A soft robot hand needs a socket that holds its thumb beside the palm, five a year, in water up to 70 °C. The datum is the palm's front side edge, 25 mm below its top. The thumb's gripping face leaves the socket 6 forward, 8.6 out and 1.9 up, turned 60° toward the fingers and leaning back 12°; its soft root is 15 wide, 8 deep and 8.5 long, with an end flange 2 high and 0.8 proud on the flanks and the front, and transmits 0.027 N m. Under the root hangs a plug (neck 5 wide and 1.8 high, block 9 × 6.2 × 6) whose 3 mm hose runs into the palm. A 2.5 mm plate, its outer face in the 60° plane through the datum, closes the front with an M2 screw 4.5 out along the plate and 19 down. The palm is 12.5 thick; its 2.5 mm side wall has a window 4 to 18 down and 3 to 11 back, open to the front, and inside it an M2 hole 6.2 inboard, 21.7 down, on a pad 7.5 back.

The thumb has to go in with its plug and hose already fitted and tested, so every pocket opens toward the plate. The root's pocket has a groove for the flange, and a narrower neck below it lets the plug's block hook under a shelf. The hose channel is open to the front as well.

The palm's window is open at the front, so a tongue 13.6 mm high drops into it. A hook behind the wall stops the socket pulling out sideways, and a 3.5 mm lug takes the one screw. The hose channel cuts the tongue into two prongs, about 3.3 mm high at their thinnest: the upper one carries the hook, the lower one the lug.

The cup is about 30 mm high and reaches about 21 mm beside the palm. The plug ends some 16 mm below the rim and the plate's screw sits at 19, so lower down the cup runs out into the palm's side. The screw gets a bonded metal insert.

The back is flat and level with the palm's. The socket is printed on it in a resin that bears 80 °C, with the pockets opening obliquely upward and supports under the tongue and lug.

CAD program (CadQuery, mm):

```python
"""Thumb socket. x points forward from the palm's front face, y across the palm from its middle and away from the thumb, z up; the brief's datum is at (0, -41, 92)."""

import math
import cadquery as cq

FIT = 0.2  # play on each side between printed pieces
LEAD = 0.4  # lead-in chamfers
PALM_W = 82
PALM_T = 12.5
COVER_T = 2
SEAM = 1
SIDE_WALL, BACK_WALL = 2.5, 1.5
PARTING = -COVER_T - SEAM
BACK = -PALM_T
FLOOR = BACK + BACK_WALL
CLEAR_D = 2.4
MEDIUM = 8
BOND = 0.1  # nuts, insert and nipples are set in epoxy, with this gap on each side
INSERT_D, INSERT_L = 3, 4
BOSS_D = 7
NIPPLE_FLANGE = 4
BARB_L = 5
FINGER_W = 15
FIRST = 4.8
ROOT_L, ROOT_H = 8.5, PARTING - FLOOR
FLANGE = 0.8
FLANGE_T = 2
THUMB_TURN, THUMB_TILT = 60, 12
CUP_TOP, CUP_H, CUP_W, CUP_D = 92, 30, 22, 14.5
CUP_BELLY, CUP_END, CUP_SECTIONS = 0.6, 0.98, 8  # how far down the cup stays full, and where it runs out
CUP_R, CUP_BACK_R, CUP_HEEL, CUP_HEEL_R = 8, 4, 2, 8
PLATE_T = 2.5
PLATE_TOE = 2
NOTCH_W, NOTCH_H = 4.5, 2.5  # in the rim, behind the plate
THUMB_AT = (-4.4, -9.5, 1.9)  # the thumb's origin
PLATE_SCREW = (-4.5, -19)
ELBOW_W, ELBOW_D, ELBOW_H = 9, 6.2, 6  # the thumb plug's block
ELBOW_NECK_W, ELBOW_NECK_H = 5, 1.8
ELBOW_X, ELBOW_Z = (ELBOW_D - ROOT_H) / 2, -ELBOW_NECK_H - ELBOW_H / 2
WAY_W, WAY_H = 6, 7  # the open channel of the thumb's barb and tube
WINDOW_LOW, WINDOW_TOP = 74, 88  # the tongue's seat in the palm's side
HOOK_T, HOOK_H = 2, 3
LUG_AT, LUG_SEAT, LUG_PAD = (-34.8, 70.3), -4, -7.5  # the socket's screw
TOE_SLOPE = math.tan(math.radians(THUMB_TURN))
SIDE = -PALM_W / 2
CUP = cq.Location((0, SIDE, CUP_TOP), (0, 0, 1), THUMB_TURN)
THUMB = CUP * cq.Location(THUMB_AT, (0, 1, 0), -THUMB_TILT)
ROOT_SEAT = cq.Location((-ROOT_H / 2, 0, -ROOT_L))
PLUG = THUMB * ROOT_SEAT
INSERT_SEAT = CUP * cq.Location((-PLATE_T, *PLATE_SCREW), (0, 1, 0), 90)


def front(x):
    """A sketch plane parallel to the palm's front: across is y, up is z."""
    return cq.Plane.named("YZ", (x, 0, 0))


def spot(place, *point):
    return cq.Vector((place * cq.Location(point)).toTuple()[0])


def cup_corners(share):
    """The socket's corners in plan, where it stands out from the palm's side by that share of its rim."""
    turn = math.radians(THUMB_TURN)
    inner = cq.Vector(-PLATE_T / math.cos(turn), SIDE, 0)
    heel, rear = inner - cq.Vector(CUP_HEEL, 0, 0), cq.Vector(BACK, SIDE, 0)
    rim = [spot(CUP, x, -CUP_W, -CUP_TOP) for x in (-PLATE_T, -CUP_D)]
    rim.append(cq.Vector(BACK, SIDE - (CUP_D + BACK * math.cos(turn)) / math.sin(turn), 0))
    return [inner, *(low + (high - low) * share for low, high in zip((inner, heel, rear), rim)), rear]


def round_corner(wire, corner, radius):
    """The flat wire with its vertex at that corner rounded."""
    vertex = min(wire.Vertices(), key=lambda v: (v.Center() - corner).Length)
    return wire.fillet2D(radius, [vertex])


sections = []
for step in range(CUP_SECTIONS + 1):
    run = CUP_END * step / CUP_SECTIONS
    share, depth = 1 - run**2, run**2 + 2 * CUP_BELLY * run * (1 - run)
    level = cq.Vector(0, 0, CUP_TOP - CUP_H * depth)
    corners = [corner + level for corner in cup_corners(share)]
    section = cq.Wire.makePolygon(corners[::-1], close=True)
    section = round_corner(section, corners[2], CUP_R * share)
    section = round_corner(section, corners[3], CUP_BACK_R * share)
    sections.append(section)
socket = cq.Workplane(obj=cq.Solid.makeLoft(sections))
heel_block = (
    cq.Workplane("XY", origin=(BACK - FIT, SIDE - CUP_W - CUP_D, CUP_TOP - CUP_H))
    .box(2 * CUP_W, 2 * (CUP_W + CUP_D), 2 * CUP_H, centered=False)
    .edges("|Y")
    .fillet(CUP_HEEL_R)
)
socket = socket.intersect(heel_block)

# The stop that the plate's toe butts against
stop = (
    cq.Workplane(cq.Plane(CUP))
    .polyline([
        (-PLATE_T, PLATE_TOE + FIT),
        (-(PLATE_TOE + FIT) / TOE_SLOPE, PLATE_TOE + FIT),
        (-PLATE_T, PLATE_T * TOE_SLOPE),
    ])
    .close()
    .extrude(WINDOW_LOW - CUP_TOP)
)
socket = socket.union(stop)

# Tongue, hook and lug inside the palm
inside = SIDE + SIDE_WALL + FIT
tongue = (
    cq.Workplane(front(FLOOR + FIT))
    .polyline([
        (SIDE, WINDOW_LOW + FIT),
        (inside + HOOK_T, WINDOW_LOW + FIT),
        (inside + HOOK_T, WINDOW_TOP - FIT + HOOK_H),
        (inside, WINDOW_TOP - FIT + HOOK_H),
        (inside, WINDOW_TOP - FIT),
        (SIDE, WINDOW_TOP - FIT),
    ])
    .close()
    .extrude(ROOT_H - 2 * FIT)
)
lug = (
    cq.Workplane(front(LUG_PAD))
    .moveTo(inside, LUG_AT[1] - BOSS_D / 2)
    .rect(BOSS_D, BOSS_D + HOOK_H, centered=False)
    .moveTo(*LUG_AT)
    .circle(CLEAR_D / 2)
    .extrude(LUG_SEAT - LUG_PAD)
)
socket = socket.union(tongue).union(lug)

# Pockets for the root and the plug, open toward the plate
root_pocket = (
    cq.Workplane(cq.Plane(THUMB * front(-ROOT_H).location))
    .moveTo(0, -ROOT_L)
    .rect(FINGER_W, ROOT_L + FIRST, centered=(True, False))
    .extrude(ROOT_H + PLATE_T)
    .moveTo(0, -ROOT_L)
    .rect(FINGER_W + 2 * FLANGE + FIT, FLANGE_T + FIT, centered=(True, False))
    .extrude(ROOT_H + PLATE_T)
)
plug_pocket = (
    cq.Workplane(cq.Plane(PLUG * front(-ROOT_H / 2 - FIT).location))
    .moveTo(0, -ELBOW_H / 2)
    .rect(ELBOW_NECK_W + 2 * FIT, ELBOW_H)
    .extrude(ROOT_H + PLATE_T)
    .moveTo(0, ELBOW_Z)
    .rect(ELBOW_W + 2 * FIT, ELBOW_H + 2 * FIT)
    .extrude(ROOT_H + PLATE_T)
)
socket = socket.cut(root_pocket).cut(plug_pocket)

# The tube's channel into the palm, open to the front, so that the thumb goes in with its tube on
outlet = cq.Plane(CUP).toLocalCoords(spot(PLUG, ELBOW_X, ELBOW_W / 2, ELBOW_Z))
way = [
    spot(CUP, x, y, 0)
    for x, y in ((outlet.x - WAY_W / 2, BARB_L), (outlet.x - WAY_W / 2, outlet.y), (0, outlet.y))
]
channel = (
    cq.Workplane("XY", origin=(0, 0, CUP_TOP + outlet.z - NIPPLE_FLANGE / 2 - LEAD))
    .polyline([
        *((p.x, p.y) for p in way),
        (way[-1].x, inside + HOOK_T),
        (FLOOR, inside + HOOK_T),
        (FLOOR, way[0].y),
    ])
    .close()
    .extrude(WAY_H)
)
above = (
    cq.Workplane(cq.Plane(PLUG * cq.Location((0, 0, FIT - ELBOW_NECK_H))))
    .rect(4 * CUP_W, 4 * CUP_W)
    .extrude(CUP_H)
)
socket = socket.cut(channel.cut(above))

# The seat of the insert that takes the plate's screw
socket = (
    socket.copyWorkplane(cq.Workplane(cq.Plane(INSERT_SEAT)))
    .pushPoints([(0, 0)])
    .cboreHole(CLEAR_D, INSERT_D + 2 * BOND, INSERT_L, MEDIUM - PLATE_T + 4 * FIT)
    .pushPoints([(0, 0)])
    .cskHole(CLEAR_D, INSERT_D + 2 * (BOND + LEAD), 90, INSERT_L)
)

# Notch in the rim
notch = (
    cq.Workplane(cq.Plane(CUP * cq.Plane.named("XZ", (0, -CUP_W, 0)).location))
    .polyline([(-PLATE_T - NOTCH_W, 0), (-PLATE_T - NOTCH_W / 3, -NOTCH_H), (0, -NOTCH_H), (0, 0)])
    .close()
    .extrude(CUP_R, both=True)
)
socket = socket.cut(notch)

result = socket
```
